The computers of a driverless delivery vehicle, four boxes and one circuit board of about 5.5 kg together, should come out as a single unit for repair. They ride on this panel, which stands upright behind the nose. It fastens to two steel posts by M6 screws, 400 mm either side of the middle, in two rows 200 mm apart. It must leave through a hatch 840 mm wide and 298 mm high, with corners of 30 mm radius and its top edge 36 mm above the upper row of screws. The largest box is 260 × 200 mm with its fastening flange at 288. The boxes take M5 screws with nuts, and the board stands on four M3 standoffs. The space is sheltered but shakes. One per vehicle, 300 a year.

Everything sits on one flat plate, so a mechanic undoes four screws and works on the computers at a bench. The plate is 825 × 260 mm: wide enough to cover both posts, and 7.5 mm clear of the hatch on each side. Pulled straight back, its upper corners would catch the hatch's rounded ones by 0.4 mm, so the mechanic lowers it by 10 mm first; there are 32 mm free below it.

I use 3 mm S235. It gives the M3 standoffs a thread one diameter long, so they need no nuts. The plate weighs 825 × 260 × 3 × 7.85 / 10⁶ = 5 kg, which makes about 10.5 kg with its boxes, still a load for one person.

The boxes hang on fourteen 5.5 mm holes and the plate on four of 6.6 mm. All are cut by laser with the outline, apart from the tapped threads, so a new computer needs only a changed cutting file. Powder coating keeps rust away.

CAD program (CadQuery, mm):

```python
"""Equipment panel, drawn lying flat: x runs from the vehicle's middle to its left, y is the height in the vehicle, and the boxes sit on the face at z = 3, which looks ahead."""

import cadquery as cq

TRAY_T = 3
POWER_UNIT_H = 65
NOSE_TUBE = 25
PANEL_Z, PANEL_SCREW_X, PANEL_SCREWS_Z = (700, 960), 400, (730, 930)
BOARD_SIZE = (120, 80)
BOARD_AT = (90, 915)
UNITS = {
    "Driving computer": ((260, 200, 85), "panel", (-235, 855)),
    "Network router": ((150, 90, 35), "panel", (0, 800)),
    "Vehicle controller": ((150, 110, 40), "panel", (180, 810)),
    "Safety relay": ((90, 60, 50), "panel", (322, 920)),
    "Brake actuator": ((170, 80, 90), "deck", (100, -20)),
    "Voltage converter": ((160, 100, 55), "deck", (100, 170)),
    "Backup battery": ((150, 66, 98), "deck", (-105, 170)),
    "Blade fuse box": ((90, 50, 35), "deck", (345, 185)),
    "Inertial unit": ((50, 50, 24), "deck", (-130, 30)),
    "Speaker": ((100, 100, 60), "deck", (-120, -160)),
    "Radar": ((100, 34, 66), "deck", (0, -262)),
    "Backup charger": ((90, 50, 35), "deck", (-345, 185)),
    "Charge relay": ((56, 44, 50), "deck", (-340, -150)),
    "Traction controller": ((180, 130, POWER_UNIT_H), "power tray", (-92, 1330)),
    "Contactor": ((60, 50, POWER_UNIT_H), "power tray", (60, 1330)),
    "Fuse box": ((60, 50, POWER_UNIT_H), "power tray", (152, 1330)),
}
SIDES = (1, -1)  # left, right


def unit_screws(name):
    (l, w, _), _, _ = UNITS[name]
    return [(s * (l / 2 + 7), y) for s in SIDES for y in ((-w / 2 + 12, w / 2 - 12) if w > 70 else (0,))]


def unit_holes(host):
    return [(at[0] + x, at[1] + y) for name, (_, on, at) in UNITS.items() if on == host for x, y in unit_screws(name)]


UNIT_HOLE = 5.5
SCREW_HOLE = 6.6


def board_holes():
    return [(sx * (BOARD_SIZE[0] / 2 - 5), sy * (BOARD_SIZE[1] / 2 - 5)) for sx in SIDES for sy in SIDES]


x, screws = PANEL_SCREW_X + NOSE_TUBE / 2, [(s * PANEL_SCREW_X, z) for s in SIDES for z in PANEL_SCREWS_Z]
standoffs = [(BOARD_AT[0] + a, BOARD_AT[1] + b) for a, b in board_holes()]

result = (
    cq.Workplane("XY")
    .center(0, sum(PANEL_Z) / 2)
    .rect(2 * x, PANEL_Z[1] - PANEL_Z[0])
    .extrude(TRAY_T)
    .edges("|Z")
    .fillet(6)
    .faces(">Z")
    .workplane(origin=(0, 0, 0))
    .pushPoints(unit_holes("panel"))
    .hole(UNIT_HOLE)
    .pushPoints(screws)
    .hole(SCREW_HOLE)
    .pushPoints(standoffs)
    .hole(3)
)
```
